Buoyancy is wanted over each end of an ROV's hull, under its cover; one shape should serve bow and stern, 400 a year, down to 80 m. Measured from the vehicle's middle and the ground, the hull is a 110 mm cylinder with its axis at z = 111. A hull clamp ends at x = 75.5. At x = 166.5 stands a bulkhead's washer, with a 15 mm bolt head at z = 180 reaching in to x = 162. The cover's inside is flat at z = 211 with 12 mm corners; at z = 199 its half width is 68.5 mm, falling to 63 mm at x = 166. Cables 5 mm thick come in sideways at x = 80, z = 157.5, and run along the hull at y = 47 and 53. From x = 92 to 166 a side float is glued on, against a face at y = 68 and a ledge at z = 148.

The job is to fill the space between hull and cover with something that 0.8 MPa won't crush. Rigid closed-cell PVC foam does that at 0.13 g/cm³, and mills from a slab.

The block runs from x = 76 to 166 and is 136 mm wide, narrowing to 122 mm at its end to follow the cover. It holds about 0.6 litre, so it lifts about 0.6 × 0.87 × 9.8 = 5 N. A 56 mm radius channel clears the hull by 1 mm.

Beside that channel the underside is raised to z = 160.5, half a millimetre above the cables. Lips 12 mm wide, narrowing with the block to 5 mm at its end, hang down outside them to z = 148 and give the side floats their glue face. The side float's other face, at y = 68, meets the block only up to x = 124; from there a gap opens to 7 mm at the end, so glue holds on that face over the first 32 mm only. The lips' underside alone would do: in water the side float pushes up against it, and in air 0.086 litre of the same foam, 0.086 × 130 = 11 g, hangs from over 7 cm² of glue there. The lips begin only at x = 92, which leaves the cables their way in from the side.

A shallow notch in the end, about 6 mm deep after rounding, clears the bolt head. The top edges along both sides are rounded by 12 mm to sit in the cover.

The part in CadQuery (millimetres):

```python
"""End float."""

import cadquery as cq

HULL_Z = 111
HULL_D = 110
COVER_Z = (170, 213)  # rim, top
COVER_WALL = 2
FLOAT_TOP = COVER_Z[1] - COVER_WALL
FLOAT_HALF = 68
FLOAT_Z = (148, 160.5)  # underside, and the ceiling of the cable ways
FLOAT_LIP = 56
FLOAT_R = 12
END_FLOAT = (76, 166, 140, 61, 92)  # from, to, where it narrows, half width at its end, where its lips begin
END_FLOAT_NOTCH = (20, 8)  # for the bolt's head: half width, depth before rounding


def both_y(half):
    return half + [(x, -y) for x, y in reversed(half)]


def block(x0, x1, y0, y1, z0, z1):
    return cq.Workplane(origin=(x0, y0, z0)).box(x1 - x0, y1 - y0, z1 - z0, centered=False)


FLOAT_SEAT = HULL_D / 2 + 1


def float_block(plan):
    """Rigid foam over the hull, with a cable way along each side of it"""
    low, ceiling = FLOAT_Z
    notch_x = END_FLOAT[1] - END_FLOAT_NOTCH[1]
    narrowing = cq.selectors.BoxSelector(
        (END_FLOAT[2] - 1, -FLOAT_HALF - 1, low), (END_FLOAT[2] + 1, FLOAT_HALF + 1, FLOAT_TOP)
    )
    notch = cq.selectors.BoxSelector((notch_x - 1, -1, low), (notch_x + 1, 1, FLOAT_TOP))
    foam = (
        cq.Workplane("XY", origin=(0, 0, low))
        .polyline(plan)
        .close()
        .extrude(FLOAT_TOP - low)
        .edges("|Z")
        .edges(narrowing)
        .fillet(120)
        .edges("|Z")
        .edges(notch)
        .fillet(25)
        .faces(">Z")
        .edges()
        .filter(lambda e: abs(e.Center().y) > HULL_D / 2)
        .fillet(FLOAT_R)
    )
    hull = cq.Workplane("YZ", origin=(0, 0, HULL_Z)).circle(FLOAT_SEAT).extrude(300, both=True)
    return foam.cut(block(-300, 300, -FLOAT_LIP, FLOAT_LIP, low - 1, ceiling)).cut(hull)


END_FLOAT_HALF = [(END_FLOAT[0], FLOAT_HALF), (END_FLOAT[2], FLOAT_HALF), (END_FLOAT[1], END_FLOAT[3]), (END_FLOAT[1], END_FLOAT_NOTCH[0])]
END_FLOAT_PLAN = both_y(END_FLOAT_HALF + [(END_FLOAT[1] - END_FLOAT_NOTCH[1], 0)])
END_FLOAT_PLAN.pop(len(END_FLOAT_HALF))  # the notch's middle is its own mirror image

result = float_block(END_FLOAT_PLAN).cut(block(0, END_FLOAT[4], -80, 80, FLOAT_Z[0] - 1, FLOAT_Z[1]))
```
